The lifting mast of a palletizing robot is a steel box tube with 6 mm walls, and a plate is screwed across each end. We need the thread for each of those screws, inside the tube: eight per mast, 1600 a year.

Datum: inner face of the side wall x = 0, tube end z = 0, screw axis y = 0.
- The screw is M10, its axis at x = 17. It reaches at most 20.5 mm into the tube.
- The plate must bear on the tube's end all round and on nothing else. The ends are milled square as the last step on the tube.
- The next wall is 24 mm from the screw axis in y. The tube's inner corners have a radius of 6 mm.
- A drive passes through the tube beyond x = 32.

The arm's peak moment of 1530 N m pulls 5 kN on a screw. It is tightened to 10 kN so that the joint never opens.

Two M10 screws share the tension over a lever of 157 mm to the tube's far edge: 1530 / (2 x 0.157) = 4.9 kN each, below the preload. So the thread sees a steady 10 kN and little change, which suits a weld.

I saw the lug from S235 flat bar, as it must weld to the tube. It is 50 mm deep, for the sake of its weld. The hole goes right through, so chips fall out. Its thread is 25 mm deep, so the screw can use its whole reach.

It is 30 mm wide. The hole sits 17 mm from the wall side and 13 mm from the free side, which leaves 2 mm to the drive's passage. Along the wall it is 30 mm long. The wall's flat ends 18 mm from the screw axis and the lug reaches 15 mm, so it lies flat with 3 mm to spare. A lug 40 mm long would stay 4 mm off the next wall, but its edge would cut 0.3 mm into the corner's radius.

It is welded in 0.5 mm below the finished tube end. The cutter then passes over it, and the plate lands on the tube alone.

The weld sets the lug's depth. The screw pulls 17 mm off the wall, so 10 kN bends the weld with 170 N m. The top edge has only 0.5 mm for a seam, the bottom edge is hidden behind the lug, and the gap to the next wall is too tight for a torch. That leaves one upright seam, as tall as the lug is deep. At 20 mm, two thread diameters, and with a 4 mm throat it would see 6 x 170 000 / (4 x 20²) = 638 MPa, and a weld on S235 may take about 208 MPa.

So the lug is 50 mm deep, with the seam over its whole height. The bending then gives 6 x 170 000 / (4 x 50²) = 102 MPa. The screw also pulls 15 mm beside the seam, which adds 6 x 150 000 / (4 x 50²) = 90 MPa across it, and the pull itself adds 10 000 / (4 x 50) = 50 MPa along it: 145 MPa together, which the weld can take.

The part in CadQuery (millimetres):

```python
"""Mast lug. The origin is on the screw axis at the lug's top face, 0.5 inside the tube's end; the tube's side wall is at x = +17 and the lug reaches down to z = -50."""

import cadquery as cq

MAST = (180, 300, 6)
MAST_LUG, MAST_LUG_THREAD = (30, 30, 50), 25  # as deep as its one upright seam must be tall
MAST_SCREW_X = 67

MAST_INSIDE = MAST[0] / 2 - MAST[2]
MAST_LUG_TAP = (10, 8.5)  # M10 and its tap drill. Threads stand at their major diameter.

w, l, h = MAST_LUG
m, d = MAST_LUG_TAP
lug = (
    cq.Workplane("XY")
    .box(w, l, h)
    .translate((MAST_INSIDE - MAST_SCREW_X - w / 2, 0, -h / 2))
    .faces(">Z")
    .workplane(origin=(0, 0, 0))
    .cboreHole(d, m, MAST_LUG_THREAD)  # drilled right through, so that chips fall out
)

result = lug
```
